Upright at each corner of a rolling inspection cabinet, standing between a caster plate and a steel table. Heights are from the post's lower end.

- The caster plate bears on the lower end, the table on the upper end at 660 mm. Each is held by one M8 screw on the post's axis, reaching up to 20 mm in.
- Horizontal rails, 40 x 40 mm, meet two adjacent faces at 20 and 640 mm. Their connectors have heads 15 mm across and 3.5 mm thick on an 8.15 mm neck, and clamp behind lips 4.3 mm thick.
- Hinges and panels are fixed to the faces with M6 screws at various heights.
- The station weighs 165 kg. On an uneven floor two diagonal posts may carry it all.
- Indoor workshop; 240 needed a year.

Half the station on one post is 165 x 9.81/2 = 809 N. On roughly 700 mm² of section that is about 1.2 MPa, so fixing, not strength, decides the shape.

I take 40 x 40 mm slotted profile in 6063-T6, flush with the rails. Each face has a slot 8.2 mm wide between 4.3 mm lips. The rail connectors clamp there, and M6 slot nuts can sit at any height, so hinges and panels need no holes in the post.

The profile's 6.8 mm core is already the tapping size for M8. Each end is tapped 25 mm deep, which takes the 20 mm of screw with room to spare.

The work is then a saw cut to 660 mm and two threads, with anodising against wear and handling marks. Both ends are alike, so the post cannot be fitted upside down.

The part in CadQuery (millimetres):

```python
"""Corner post."""

import cadquery as cq

PROFILE = 40
FRAME_H = 660
SLOT_W, SLOT_LIP, SLOT_DEEP, PROFILE_CORE = 8.2, 4.3, 12.2, 6.8  # 40 series profile, slot 8
THREAD, THREAD_DEPTH = 8, 25  # M8 in both ends of the core, at its major diameter


def make_corner_post():
    face, lip, floor = PROFILE / 2, PROFILE / 2 - SLOT_LIP, PROFILE / 2 - SLOT_DEEP
    half = [(face + 1, SLOT_W / 2), (lip, SLOT_W / 2), (lip, 10), (floor + 4, 10), (floor, 6)]
    slot = (
        cq.Workplane("XY")
        .polyline(half + [(x, -y) for x, y in half[::-1]])
        .close()
        .extrude(FRAME_H)
    )
    pockets = (
        cq.Workplane("XY")
        .rarray(30, 30, 2, 2)
        .rect(6, 6)
        .extrude(FRAME_H)
        .edges("|Z")
        .fillet(1)
    )

    post = cq.Workplane("XY").rect(PROFILE, PROFILE).extrude(FRAME_H).edges("|Z").fillet(3)
    for angle in (0, 90, 180, 270):
        post = post.cut(slot.rotate((0, 0, 0), (0, 0, 1), angle))
    post = post.cut(pockets)

    return (
        post.faces(">Z").workplane(origin=(0, 0, 0)).hole(PROFILE_CORE)
        .faces(">Z").workplane(origin=(0, 0, 0)).hole(THREAD, THREAD_DEPTH)
        .faces("<Z").workplane(origin=(0, 0, 0)).hole(THREAD, THREAD_DEPTH)
    )


result = make_corner_post()
```
